This rib ties one rotor arm of a drone to the plates in its middle. Datum: the arm's axis, with x outward from the aircraft's centre and y up.

- Battery tray: underside at y -13; M3 screws from above at x 70.5 and 108. It ends at x 114.
- Belly plate: top at y -52; M3 screws from below at x 68 and 77. The rib reaches it through a floor opening that ends at x 82. The floor's inner face is at y -48; from x 90 it curves up, to about y -31 at x 138.
- Arm socket: flat end at x 212.5; two M3 screws along x, at y ±10.5.
- Plug receptacle on the axis: an 11.6 mm body from x 205.5 to 212.5. Its 2 mm thick ears have notches 6.6 mm wide, with bottoms 14.3 mm apart, that straddle the rib with 0.3 mm of float. Its leads turn aside by x 190.
- Beyond x 150 all this lies in a 37 mm bore.
- Load: 30 N upward at x 490.
- Outdoor use; 300 a year.

Three neighbours are screwed into the rib's edges, so I mill it from 6 mm plate: an M3 thread then keeps 1.5 mm of metal on each side. 7075 gives those narrow threads strength; it corrodes easily outdoors, so the rib is anodised. The holes are 7.5 mm deep.

The load bends the rib in its own plane, so it becomes a truss with 4 mm bars and six windows. The sloping lower chord is loaded most: it passes 18 mm from the node at x 117, where the upper chord and the diagonal meet. The moment there is 30 × 373 = 11.2 N m. Over 18 mm that is 622 N, or 26 MPa in a 4 × 6 mm chord; bending at the nodes is extra. Corners of 2.6 mm let a 5 mm cutter through.

The foot ends at x 81, 1 mm inside the floor opening, and then steps up to pass 2 mm over the floor. The outer end is 30 mm high, which fits the bore. It forks from x 186, so the leads can turn aside. The 12.4 mm gap clears the receptacle. The seat at the mouth is 15.1 mm wide, which gives its ears their 0.3 mm of float. At 14.9 mm its rounded corners would leave only 0.2 mm at the ears' inner edges. Between the seat and each socket screw's thread 1.45 mm of metal remains.

CAD program (CadQuery, mm):

```python
"""Side spar."""

import cadquery as cq

WALL = 2  # thickness of the floor
BELLY_Z = -50
COUPLING_R = 235
WELL_Z = -38
TRAY_Z = -13
BELLY_PLATE_TOP = BELLY_Z - 2
SPAR_T, SPAR_FROM, SPAR_HALF, SPAR_BAR, SPAR_CORNER, SPAR_TAP = 6, 64, 15, 4, 2.6, 7.5
SPAR_KNEE, SPAR_TOP_KINK, SPAR_BOTTOM_KINK, SPAR_FOOT_Z = 116, 138, 154, WELL_Z + WALL + 1
FORK_FROM, FORK_GAP, FORK_SEAT, FORK_SEAT_L, FORK_SCREW = 186, 12.4, 14.6, 3.9, 10.5  # the fork holds the arm's receptacle, and takes the socket's two screws
TRAY_SCREW_R = (70.5, 108)
SIDE_FOOT_R = (68, 77)
SOCKET_IN = 22.5
FLOAT = 0.3
SEAT_EASE = 0.2  # the seat's rounded corners take this off its width at the ears' inner edges


def truss_windows(bays):
    """A window in each bay, whose corners lie on the middle lines of the bars."""
    windows = cq.Workplane("XY")
    for corners in bays:
        window = (
            cq.Workplane("XY", origin=(0, 0, -SPAR_T / 2))
            .polyline(corners).close()
            .offset2D(-SPAR_BAR / 2, "intersection")
            .extrude(SPAR_T)
            .edges("|Z").fillet(SPAR_CORNER)
        )
        windows = windows.add(window)
    return windows.combine()


def spar_outline(foot, bays):
    """x runs out along the arm, y up. The foot is the lower edge as far as the knee; bays are the windows over it."""
    end, chord, node = COUPLING_R - SOCKET_IN, SPAR_HALF - SPAR_BAR / 2, TRAY_SCREW_R[1] + SPAR_BAR / 2
    knee, heel = (node, TRAY_Z - SPAR_BAR / 2), (node, foot[-1][1] + SPAR_BAR / 2)
    top, bottom, fork = (SPAR_TOP_KINK + 1, chord), (SPAR_BOTTOM_KINK - 1, -chord), FORK_FROM - SPAR_BAR / 2
    outline = (
        cq.Workplane("XY", origin=(0, 0, -SPAR_T / 2))
        .polyline([(SPAR_FROM, TRAY_Z), *foot, (SPAR_BOTTOM_KINK, -SPAR_HALF), (end, -SPAR_HALF), (end, SPAR_HALF),
                   (SPAR_TOP_KINK, SPAR_HALF), (SPAR_KNEE, TRAY_Z)])
        .close()
        .extrude(SPAR_T)
        .edges("|Z")
        .filter(lambda edge: SPAR_FROM + 0.1 < edge.Center().x < end - 0.1 and edge.Center().y > BELLY_PLATE_TOP + 0.1)
        .fillet(SPAR_CORNER)
    )
    windows = truss_windows([*bays, [knee, heel, (foot[-1][0] - 1, heel[1]), bottom], [(SPAR_KNEE + 1, knee[1]), bottom, top],
                             [top, bottom, (fork, chord)], [bottom, (fork, -chord), (fork, chord)]])
    gap = cq.Workplane("XY", origin=(end, 0, 0)).box(2 * (end - FORK_FROM), FORK_GAP, SPAR_T).edges("|Z").fillet(SPAR_CORNER)
    seat = (
        cq.Workplane("XY", origin=(end, 0, 0))
        .box(2 * FORK_SEAT_L, FORK_SEAT + FLOAT + SEAT_EASE, SPAR_T)
        .edges("|Z").fillet(SPAR_CORNER)
    )
    return outline.cut(windows).cut(gap).cut(seat)


def spar_screws(spar, foot_z, radii):
    """Tapped holes in a spar's edges: the tray's, the foot's and the socket's."""
    return (
        spar
        .copyWorkplane(cq.Workplane("ZX", origin=(0, TRAY_Z, 0)))
        .pushPoints([(0, r) for r in TRAY_SCREW_R]).hole(3, SPAR_TAP)
        .copyWorkplane(cq.Workplane("XZ", origin=(0, foot_z, 0)))
        .pushPoints([(r, 0) for r in radii]).hole(3, SPAR_TAP)
        .copyWorkplane(cq.Workplane("YZ", origin=(COUPLING_R - SOCKET_IN, 0, 0)))
        .pushPoints([(y, 0) for y in (FORK_SCREW, -FORK_SCREW)]).hole(3, SPAR_TAP)
    )


def side_spar_outline():
    """Its foot stands on the belly plate."""
    toe, over_floor, top = SIDE_FOOT_R[1] + SPAR_BAR, BELLY_Z + 2 * WALL, TRAY_Z - SPAR_BAR / 2
    inner, outer, ankle = TRAY_SCREW_R[0] + SPAR_BAR / 2, TRAY_SCREW_R[1] - SPAR_BAR / 2, over_floor + 1
    foot = [(SPAR_FROM, BELLY_PLATE_TOP), (toe, BELLY_PLATE_TOP), (toe, over_floor), (SPAR_KNEE + 4, SPAR_FOOT_Z - 2)]
    return spar_outline(foot, [[(inner, top), (inner, ankle), (outer, top)], [(outer, top), (inner, ankle), (outer, SPAR_FOOT_Z - SPAR_BAR / 2)]])


outline = side_spar_outline()
result = spar_screws(outline, BELLY_PLATE_TOP, SIDE_FOOT_R)
```
